- Rolls along the wall and pushes a saw's guard open as the blade sinks in.
- Datum: the outer face of the guard's boss, which stands 4 mm out from the guard's side; distances outward along the axle.
- Axle: fixed steel, 8.05 mm across, ending at 6.6 mm.
- On its end: a washer 10 mm across and 1 mm thick, then a screw head 9.5 mm across and 2.75 mm high. Neither may touch the wall.
- The guard's boss behind the wheel has a radius of 14 mm; the wheel must reach the wall before it.
- Up to 200 N on the rim, at walking pace or slower.
- Wet grit, rough concrete, no lubrication.
- Need: 6,000 a year.

Slow rolling in wet grit needs no bearing, so the wheel is plain PA6 running on the steel axle. The bore is 8.3 mm, which leaves 0.25 mm for swelling and grit. The hub is 6 mm long, 0.6 mm less than the axle offers. Pressure in the bore averages 200 / (8 x 6), about 4 MPa.

At 40 mm across, the wheel stands 6 mm proud of the guard's boss. It is 11 mm wide, with an 11 mm recess in its outer face that swallows washer and screw head, so they can't scrape along the wall.

Moulded solid, a wheel this thick would sink and warp. It is therefore hollowed from the guard's side, which leaves a rim and a web of about 2.5 mm round the hub. All walls but the bore are drafted along the axle for a simple two-part mould. The outer edge is rounded to 1.5 mm to ride over steps.

The part in CadQuery (millimetres):

```python
"""Nose wheel."""

from math import radians, tan
import cadquery as cq

NOSE_WHEEL_D = 40
NOSE_WHEEL_T = 11
NOSE_HUB = 6
AXLE_D = 8.05

bore_r = (AXLE_D + 0.25) / 2
recess_z = NOSE_WHEEL_T - 2.5
recess_draft = recess_z * tan(radians(1))
tread_draft = NOSE_WHEEL_T * tan(radians(1))
well_draft = (NOSE_WHEEL_T - NOSE_HUB) * tan(radians(2))

# Half section, radius against height
wheel = (
    cq.Workplane("XZ")
    .polyline([
        (bore_r, 0),
        (15.5 / 2 - recess_draft, 0),
        (15.5 / 2, recess_z),
        ((NOSE_WHEEL_D - 5) / 2 - recess_draft, recess_z),
        ((NOSE_WHEEL_D - 5) / 2, 0),
        (NOSE_WHEEL_D / 2, 0),
        (NOSE_WHEEL_D / 2 - tread_draft, NOSE_WHEEL_T),
        (11 / 2 + well_draft, NOSE_WHEEL_T),
        (11 / 2, NOSE_HUB),
        (bore_r, NOSE_HUB),
    ])
    .close()
    .revolve(360, (0, 0, 0), (0, 1, 0))
)

# Round the outer top edge
wheel = wheel.faces(">Z").edges(cq.selectors.RadiusNthSelector(-1)).fillet(1.5)

result = wheel
```
